In a vane actuator this fixed piece divides the round chamber and ends the swing at 270°.

- Chamber: bore 28.4 mm, length 20 mm, corners 2.5 mm.
- The shaft's hub turns beside it: 9 mm waist, 16 mm flares at both ends, which keep their full diameter for 1.3 mm from the end walls and taper to the waist over the next 2 mm. The piece must go on sideways between the flares.
- A 4.4 mm thick rubber-faced vane lands on it, 45° to each side of its middle.
- Located by 2.5 mm pins that stand 3.6 mm out of both end walls, at radius 10.5 and ±17°.
- Air enters through M5 threaded holes in the bore at ±25°, 6 mm behind the chamber's middle, and must reach the vane even when it is landed.
- Carries an endless rubber frame in its middle plane, with a foot 1.9 mm wide whose underside lies 1.4 mm inside the chamber's walls and 1.4 mm off the hub.
- 0.7 MPa on either side; 60 °C; 3,000 yearly.

Curved back, groove, sockets and air passages in one small piece call for a mould, and 3,000 a year will carry one. PBT with 30% glass is stiff enough. Air gets round the piece as far as the seal in its middle plane, so it pushes square to that plane with about 0.7 × 20 × 9.7 = 136 N. The landed vane pushes about as hard on the other flank, at 45° to that plane, which leaves 96 N outward and 40 N sideways, or 104 N in all. So the air alone is the worst case: on only two of the four pins it gives 136/(2 × 2.5 × 2.6) = 10.5 MPa.

The piece is drafted 0.6° each way from mid-length. The pin sockets are cored on from both ends to a 2 mm web, which thins the thick middle. They have 0.05 mm of play.

The flanks lie 2.2 mm off the radial line, so the vane lands flat. Near the bore a ramp falls back 0.6 mm, and a 6 mm long airway leads from each port to it, so air gets behind the landed vane. The airways start at 17° and leave the middle whole for the seal.

The seal's groove is 1.7 mm wide at mid-length and across the ends, and grips the 1.9 mm foot. Along the bore the draft opens it to 1.86 mm at the corners, where the grip is only 0.04 mm.

CAD program (FreeCAD, mm):

```python
"""Stopper 20. Origin: middle of the chamber. The vane lands flat on a flank; an airway leads from each port to the ramp along that flank's edge."""

import FreeCAD as App
import Part
from FreeCAD import Vector
from math import atan2, cos, degrees, radians, sin, tan

# The sizes that change with the frame size
body_l = 29
bore_d = 28.4
front_corner = 2.5
rear_corner = 2.5
hub_d = 9
front_bearing_d, front_bearing_w = 12, 3  # MR126 open
rear_bearing_d = 14  # 687 open
vane_t = 4.4
pin_d = 2.5
pin_r = 10.5

EDGE = 0.3
DRAFT = 0.6
CORE_DRAFT = 1
BEARING_WALL, REAR_WALL = 1, 5
GROOVE_W = 1.7
GROOVE_H = 1.4
PIN_ANGLE = 17
PIN_L = 6
PIN_DEPTH = 2.4
PIN_PLAY = 0.05
PIN_ROOM = 0.2
FULL_SWING = 270
FLARE_ANGLE = 60
FLARE_LAND = 1.3
SLEEVE_T = 1
STOPPER_PLAY = 0.15
NOSE_GAP = 0.4
FLANK_RELIEF, RAMP_W, AIRWAY_H, AIRWAY_L, AIRWAY_GAP, AIRWAY_FROM = 0.6, 2.4, 1.4, 6, 0.5, 17
CELL_WEB = 2

O, X, Z = Vector(0, 0, 0), Vector(1, 0, 0), Vector(0, 0, 1)

chamber_l = body_l - (front_bearing_w + BEARING_WALL) - REAR_WALL
# Both ends of the hub are sized for the larger bearing, so that the air puts no thrust on the shaft.
flare_d = max(front_bearing_d, rear_bearing_d) + 2 * SLEEVE_T


def polar(r, angle):
    return r * cos(radians(angle)), r * sin(radians(angle))


def lean(height, draft):
    return height * tan(radians(draft))


def outline(points):
    """A closed face in the XZ plane."""
    return Part.Face(Part.makePolygon([Vector(x, 0, z) for x, z in points + points[:1]]))


def turned(face):
    """Half a turn of an XZ face about the Z axis, on the +x side."""
    return face.rotated(O, Z, -90).revolve(O, Z, 180)


def thick(face, width):
    """An XZ face extruded to half the width on each side."""
    return face.translated(Vector(0, -width / 2, 0)).extrude(Vector(0, width, 0))


def bar(points):
    """A long bar along x with a section of (y, z) points."""
    wire = Part.makePolygon([Vector(-bore_d, y, z) for y, z in points + points[:1]])
    return Part.Face(wire).extrude(Vector(2 * bore_d, 0, 0))


def hub_flank(gap):
    """The hub from front to rear, gap outside its rubber: a waist between two flares that cover the bearing bores."""
    waist, flare = hub_d / 2 + gap, flare_d / 2 + gap
    land = chamber_l / 2 - FLARE_LAND - lean(gap, FLARE_ANGLE / 2)
    foot = land - lean(flare - waist, 90 - FLARE_ANGLE)
    return [(flare, -land), (waist, -foot), (waist, foot), (flare, land)]


def hub_outline(gap):
    flare, end = flare_d / 2 + gap, chamber_l / 2 + SLEEVE_T
    return outline([(0, -end), (flare, -end), *hub_flank(gap), (flare, end), (0, end)])


def vane_outline(gap):
    """The chamber's half section from the axis, gap inside its walls."""
    r, h = bore_d / 2 - gap, chamber_l / 2 - gap
    a, b = front_corner - gap, rear_corner - gap
    k = 1 - cos(radians(45))
    p = [Vector(x, 0, z) for x, z in [
        (0, -h), (r - a, -h), (r - k * a, -h + k * a), (r, -h + a),
        (r, h - b), (r - k * b, h - k * b), (r - b, h), (0, h)]]
    return Part.Face(Part.Wire([
        Part.LineSegment(p[0], p[1]).toShape(),
        Part.Arc(p[1], p[2], p[3]).toShape(),
        Part.LineSegment(p[3], p[4]).toShape(),
        Part.Arc(p[4], p[5], p[6]).toShape(),
        Part.LineSegment(p[6], p[7]).toShape(),
        Part.LineSegment(p[7], p[0]).toShape(),
    ]))


swing = FULL_SWING

stop, half = 180 - swing / 2, chamber_l / 2 - STOPPER_PLAY
nose, back, core = hub_d / 2 + NOSE_GAP, bore_d / 2 - STOPPER_PLAY, pin_d / 2 - EDGE
socket = (pin_d + PIN_PLAY) / 2

# Ring, widest at mid-height
d = lean(half, DRAFT)
stopper = turned(outline([(nose, 0), (nose + d, half), (back - d, half),
                          (back, 0), (back - d, -half), (nose + d, -half)]))

# Flanks, each with a ramp at its outer edge
tall = chamber_l
d = lean(tall, DRAFT)
beyond = bar([(-bore_d, -tall), (d, -tall), (0, 0), (d, tall), (-bore_d, tall)])
ramp_angle = degrees(atan2(FLANK_RELIEF, RAMP_W))
for x, angle in ((0, 0), (back - RAMP_W, ramp_angle)):
    cutter = beyond.rotated(O, Z, angle).translated(Vector(x, vane_t / 2, 0)).rotated(O, Z, -stop)
    stopper = stopper.cut(cutter)
    stopper = stopper.cut(cutter.rotated(O, X, 180))

# Seal grooves along the nose and the back
w = GROOVE_W / 2
depth = GROOVE_H - lean(half, DRAFT) / 2
inner, outer = hub_d / 2 + depth, bore_d / 2 - depth
groove = bar([(-w - d, -tall), (w + d, -tall), (w, 0), (w + d, tall), (-w - d, tall), (-w, 0)])
web = thick(outline([(inner + d, -tall), (outer - d, -tall), (outer, 0),
                     (outer - d, tall), (inner + d, tall), (inner, 0)]), 4 * GROOVE_W)
stopper = stopper.cut(groove.cut(web))

# Airways round the back, interrupted in the middle
d = lean(AIRWAY_L, CORE_DRAFT)
r, floor = bore_d / 2 - AIRWAY_H, half - AIRWAY_L
airway = turned(outline([(r, half), (bore_d, half), (bore_d, floor), (r + d, floor)]))
side_wall = [(-bore_d, half), (0, half), (d, floor), (-bore_d, floor)]
island = bar(side_wall).rotated(O, Z, AIRWAY_FROM)
island = island.common(bar([(-y, z) for y, z in side_wall]).rotated(O, Z, -AIRWAY_FROM))
stopper = stopper.cut(airway.cut(island))

# Airways along the flanks
x0 = flare_d / 2 + AIRWAY_H
x1 = x0 + bore_d / 2
w = vane_t / 2 + AIRWAY_GAP
airway = Part.makeWedge(x0 + d, floor, d - w, -w, x0, x1 - d, half, w - d, w, x1)
airway = airway.rotated(O, X, 90)
for side in (1, -1):
    stopper = stopper.cut(airway.rotated(O, Z, side * stop))

stopper = stopper.common(turned(vane_outline(STOPPER_PLAY / 2)))
stopper = stopper.cut(turned(hub_outline(NOSE_GAP - STOPPER_PLAY / 2)))

# Seal grooves across the ends
keep = thick(vane_outline(GROOVE_H), 2 * GROOVE_W).cut(thick(hub_outline(GROOVE_H), 3 * GROOVE_W))
h = rear_corner + GROOVE_H
for end in (1, -1):
    groove = Part.makeBox(bore_d, GROOVE_W, 2 * h, Vector(0, -GROOVE_W / 2, end * half - h))
    stopper = stopper.cut(groove.cut(keep))

# Pin sockets and the cores beyond them
for end in (1, -1):
    inward = Vector(0, 0, -end)
    for side in (1, -1):
        at = Vector(*polar(pin_r, side * PIN_ANGLE), end * half)
        stopper = stopper.cut(Part.makeCylinder(socket, PIN_L - PIN_DEPTH + PIN_ROOM, at, inward))
        stopper = stopper.cut(Part.makeCone(socket + EDGE, socket, 2 * EDGE, at, inward))
        stopper = stopper.cut(Part.makeCone(core, core - lean(half, DRAFT), half - CELL_WEB / 2, at, inward))

result = stopper.removeSplitter()
Part.show(result)
```
